- Fixed body of the rotary axis under a wafer chuck, riding on the fast feed table. 100 a year, one per machine.
- Datum: top of the levelling plate, z = 0. The plate has an 80 mm spigot, 3 high, and four M5 screws from below on a 108 mm circle. Other screw heads stand on it outside 134 mm diameter.
- Encoder ring: 80 mm, z = 16 to 24, fitted from below; cable at z = 20.
- Motor stator: 85 mm, z = 43 to 66, fitted from above; cable at z = 47. The rotor runs 0.5 mm inside it.
- Crossed roller bearing: 120 mm outside, underside at z = 80, eight M5 screws on a 105 mm circle. Its turning ring is 85 mm across.
- A brush holder, M10 × 1, reaches the shaft at z = 33.
- Loads: 7 N m motor peak; 100 N from a hand, 100 mm off centre.

Stator, encoder and bearing are all round and share one axis, so this is a turned part. Bearing socket and stator seat both open upward and can be bored in one chucking. That keeps the rotor's 0.5 mm gap even.

It is 6061 because it rides on the feed table: about 0.54 litres make 1.5 kg, against 4.2 in steel. Aluminium also leads the motor's heat away well.

The outside is 124 mm. That leaves 5 mm to the screw heads on the plate, and 2 mm of wall round the bearing. So thin a lip only centres the bearing, and 4 mm of depth is enough; the eight screws carry the load into the thick wall below. The shoulder under the bearing is open to 92 mm, so the turning ring clears it by 3.5 mm.

Between encoder and stator the bore narrows to 76 mm. The stator rests on this ledge from above, the encoder stops against it from below, and the brush holder's thread goes through it.

The model, in build123d:

```python
"""Theta housing. Here z = 0 is the levelling plate's underside, 12 mm below the brief's datum, so each height is 12 more than in the brief."""

import math
from build123d import *

X, Y, Z = Vector(1, 0, 0), Vector(0, 1, 0), Vector(0, 0, 1)
CUT = Mode.SUBTRACT


def axes(origin, x, z):
    return Location(Plane(origin, x_dir=x, z_dir=z))


def circle(pcd, count, z, start=0):
    return [Rot(0, 0, start + 360 * k / count) * Pos(pcd / 2, 0, z) for k in range(count)]


def within(homes, places):
    return [home * place for home in (homes if isinstance(homes, list) else [homes]) for place in places]


def tan(degrees):
    return math.tan(math.radians(degrees))


G_EIGHTH = 9.728  # pipe thread G1/8
PITCH = {3: 0.5, 4: 0.7, 5: 0.8, 6: 1, 8: 1.25, G_EIGHTH: 0.907, 10: 1.5, 12: 1.75, 20: 2.5}
CORE = {3: 2.5, 4: 3.3, 5: 4.2, 6: 5, 8: 6.8, G_EIGHTH: 8.8, 10: 8.5, 12: 10.2, 20: 17.5}
DRILL_POINT = 118
LEVEL_THICK = 12
THETA_D = 124
BEARING_Z = 92
BEARING_HIGH = 15
BEARING_TOP = BEARING_Z + BEARING_HIGH
BEARING_D = 120
BEARING_SHOULDER_D = 92
BEARING_SOCKET = 4
STATOR_D = 85
STATOR_Z = (55, 78)
ENCODER_Z = (28, 36)
THETA_BORE = 80
THETA_HOUSING_SEATS = within(Rot(180, 0, 0), circle(108, 4, -6, 45))
OUTER_RING_SEATS = circle(105, 8, BEARING_TOP - 5.5)
THETA_LEAD, ENCODER_LEAD = axes((STATOR_D / 2, 0, STATOR_Z[0] + 4), Y, X), axes((THETA_BORE / 2, 0, sum(ENCODER_Z) / 2), Y, X)
RETURN_SEAT = Rot(0, 0, -18) * axes((THETA_D / 2, 0, 45), Y, X)


def outline(corners):
    """A closed sketch through corners (u, v) or (u, v, radius); a negative radius is a chamfer of that size."""
    spots, turns, edges = [Vector(*corner[:2]) for corner in corners], [], []
    for k, (spot, corner) in enumerate(zip(spots, corners)):
        if len(corner) == 2:
            turns.append([spot])
            continue
        back, on = (spots[k - 1] - spot).normalized(), (spots[(k + 1) % len(spots)] - spot).normalized()
        radius, half = corner[2], math.radians(back.get_angle(on)) / 2
        run = radius / math.tan(half)
        crown = spot + (back + on).normalized() * (radius / math.sin(half) - radius)
        turns.append([spot + back * run, crown, spot + on * run] if radius > 0 else [spot - back * radius, spot - on * radius])
    for k, turn in enumerate(turns):
        if (turns[k - 1][-1] - turn[0]).length > 1e-6:
            edges.append(Edge.make_line(turns[k - 1][-1], turn[0]))
        if len(turn) > 1:
            edges.append(Edge.make_three_point_arc(*turn) if len(turn) == 3 else Edge.make_line(*turn))
    return Face(Wire(edges))


def turned(profile, axis=Z, mode=Mode.ADD):
    """A profile of (radius, place along the axis), revolved."""
    body = revolve(Plane.XZ * outline(profile), Axis.Z, mode=Mode.PRIVATE)
    add(body if axis is Z else axes((0, 0, 0), Y, X) * body, mode=mode)


def barrel(d, span, bore=0, axis=Z, mode=Mode.ADD):
    turned([(bore / 2, span[0]), (d / 2, span[0]), (d / 2, span[1]), (bore / 2, span[1])], axis, mode)


def pegs(places, d, span, mode=Mode.ADD):
    with Locations(*places):
        barrel(d, span, mode=mode)


def drill(seats, d, depth):
    pegs(seats, d, (-depth, 0), CUT)


def point(d):
    return d / 2 / tan(DRILL_POINT / 2)


def tap(seats, thread, screw):
    """Holes that are tapped two pitches past a screw of this length, and drilled two more."""
    core, tapped, drilled = CORE[thread], screw + 2 * PITCH[thread], screw + 4 * PITCH[thread]
    with Locations(*seats):
        turned([(0, 0), (thread / 2, 0), (thread / 2, -tapped), (core / 2, -tapped), (core / 2, -drilled), (0, -drilled - point(core))], mode=CUT)


outside, seat, ring, bore = THETA_D / 2, STATOR_D / 2 + 0.025, BEARING_D / 2 + 0.02, THETA_BORE / 2
top, shoulder = BEARING_Z + BEARING_SOCKET, BEARING_SHOULDER_D / 2
with BuildPart() as housing:
    turned([(outside, LEVEL_THICK, -0.5), (outside, top, -0.5), (ring, top, -0.5), (ring, BEARING_Z), (shoulder, BEARING_Z), (shoulder, BEARING_Z - 4),
            (seat, BEARING_Z - 6), (seat, STATOR_Z[0]), (bore - 2, STATOR_Z[0]), (bore - 2, ENCODER_Z[1]), (bore, ENCODER_Z[1]), (bore, LEVEL_THICK, -1)])
    tap(THETA_HOUSING_SEATS, 5, 16)
    tap(OUTER_RING_SEATS, 5, 20)
    pegs([THETA_LEAD], 12, (-8, 25), CUT)  # cable ways
    pegs([ENCODER_LEAD], 7, (-8, 25), CUT)
    drill([RETURN_SEAT], 10, 26)  # M10 x 1

result = housing.part
```
